- Job: the springy sole plate of a prosthetic foot. It bends as the wearer rolls over the toes, and pushes back.
- Datum: the line of two M6 bolts, 17 mm to each side of the middle, which clamp the part under a stiff keel. Its underside lies 24 mm above the floor there.
- The keel follows the part's upper face. From 20 mm ahead of the bolts it opens away from it, on a relative radius of 360 mm, over a length of 96 mm.
- The ball of the foot is 110 to 130 mm ahead; at least 5 mm of sole must stay under the part.
- Room in the foot: a pocket 48.4 mm wide, 158.2 mm ahead of the bolts, 46.2 mm behind, with a half-round tail and toe corners of 14.2 mm radius.
- Load: 1,470 N on the ball at each step, from a 150 kg wearer.
- Damp with sweat. 8,000 a year.

The keel limits the bending, so thickness follows from its radius: the added stress is E x t/2 / R. At 3 mm that is 206,000 x 1.5 / 360 = 860 MPa; 4 mm would see 1,140 MPa. Over millions of steps, spring steel hardened to 1,700 MPa stands about half its strength, or 850 MPa, and about 60%, or 1,020 MPa, once it is shot-peened. So 3 mm will do, but only peened and with smooth edges. The load hardly matters: 1,470 N at the front of the ball winds the part onto the keel until 42 mm of lever are left, where the stress is the same 860 MPa. More load only moves that point forward, up to about 3,900 N, when the part lies on the whole keel and 16 mm are left.

It is one constant strip, so a laser cuts the outline and both 6.6 mm bolt holes flat, and rolls make two gentle bends. The first, 40 mm inside radius, leads down from the bolts toward the ball. The second, 117 mm, turns the toe up again, so the tip doesn't dig into the sole. The laser's edges, those of the holes too, are ground smooth and rounded before rolling. Hardening to 1,700 MPa comes after rolling, then shot peening, and paint keeps off the sweat.

The strip is 48 mm wide and reaches from 46 mm behind the bolts to 158 mm ahead. Its tail is a half circle, to fit a heel, and the toe corners have 14 mm radii.

The model, in FreeCAD:

```python
"""Forefoot spring. The origin lies on the floor, under the middle of the bolts' line; -Y points to the toes and Z up."""

import FreeCAD as App
import Part
from FreeCAD import Vector
from math import radians, sin, tan

M6_CLEAR = 6.6  # ISO 273
SIDES = (1, -1)
SHELL_TOP = 97
LEAF_W, LEAF_LEVEL, LEAF_T, LEAF_TIP, LEAF_REAR, LEAF_CORNER = 48, 24, 3, -158, 46, 14  # the forefoot spring
LEAF = [(LEAF_REAR, LEAF_LEVEL, 0), (-28, LEAF_LEVEL, 40), (-110, 7, 120), (LEAF_TIP, 11, 0)]  # its underside, corners (y, z, radius)
BOLT_X = 17
OVERCUT = 2  # stock beyond the finished sides, rear and bores


def leaf_plan():
    half, straight = LEAF_W / 2, LEAF_W / 2 - LEAF_CORNER
    rear, front = LEAF_REAR - half, LEAF_TIP + LEAF_CORNER
    reach = LEAF_CORNER * sin(radians(45))
    edges = [
        Part.Arc(Vector(half, rear, 0), Vector(0, LEAF_REAR, 0), Vector(-half, rear, 0)),
        Part.LineSegment(Vector(-half, rear, 0), Vector(-half, front, 0)),
        Part.Arc(Vector(-half, front, 0), Vector(-straight - reach, front - reach, 0), Vector(-straight, LEAF_TIP, 0)),
        Part.LineSegment(Vector(-straight, LEAF_TIP, 0), Vector(straight, LEAF_TIP, 0)),
        Part.Arc(Vector(straight, LEAF_TIP, 0), Vector(straight + reach, front - reach, 0), Vector(half, front, 0)),
        Part.LineSegment(Vector(half, front, 0), Vector(half, rear, 0)),
    ]
    return Part.Face(Part.Wire([edge.toShape() for edge in edges]))


def leaf_run(level):
    """Flats and bends of the forefoot spring, from its tail, at a level above its underside."""
    x = -LEAF_W / 2 - OVERCUT
    corners = [Vector(x, y, z) for y, z, _ in LEAF]
    headings = [(b - a).normalize() for a, b in zip(corners, corners[1:])]
    ups = [Vector(0, h.z, -h.y) for h in headings]
    p = corners[0] + Vector(0, OVERCUT, level)
    edges = []
    for i in range(1, len(corners) - 1):
        corner, r = corners[i], LEAF[i][2]
        before, after = headings[i - 1], headings[i]
        lead = r * tan(before.getAngle(after) / 2)
        side = 1 if after.dot(ups[i - 1]) > 0 else -1  # 1 where the leaf bends upward
        q = corner - before * lead
        centre = q + ups[i - 1] * (side * r)
        start = q + ups[i - 1] * level
        middle = centre + (corner - centre).normalize() * (r - side * level)
        end = corner + after * lead + ups[i] * level
        edges.append(Part.LineSegment(p, start).toShape())
        edges.append(Part.Arc(start, middle, end).toShape())
        p = end
    tip = corners[-1] + ups[-1] * level
    edges.append(Part.LineSegment(p, tip).toShape())
    return edges, edges[0].Vertexes[0].Point, tip


def leaf_side():
    under, under_tail, under_tip = leaf_run(0)
    top, top_tail, top_tip = leaf_run(LEAF_T)
    tip = Part.makeLine(under_tip, top_tip)
    tail = Part.makeLine(top_tail, under_tail)
    return Part.Face(Part.Wire(under + [tip] + top[::-1] + [tail]))


def make_forefoot_spring():
    leaf = leaf_side().extrude(Vector(LEAF_W + 2 * OVERCUT, 0, 0))
    leaf = leaf.common(leaf_plan().extrude(Vector(0, 0, SHELL_TOP)))
    holes = [
        Part.makeCylinder(M6_CLEAR / 2, LEAF_T + 2 * OVERCUT, Vector(s * BOLT_X, 0, LEAF_LEVEL - OVERCUT))
        for s in SIDES
    ]
    return leaf.cut(holes).removeSplitter()


result = make_forefoot_spring()
Part.show(result)
```
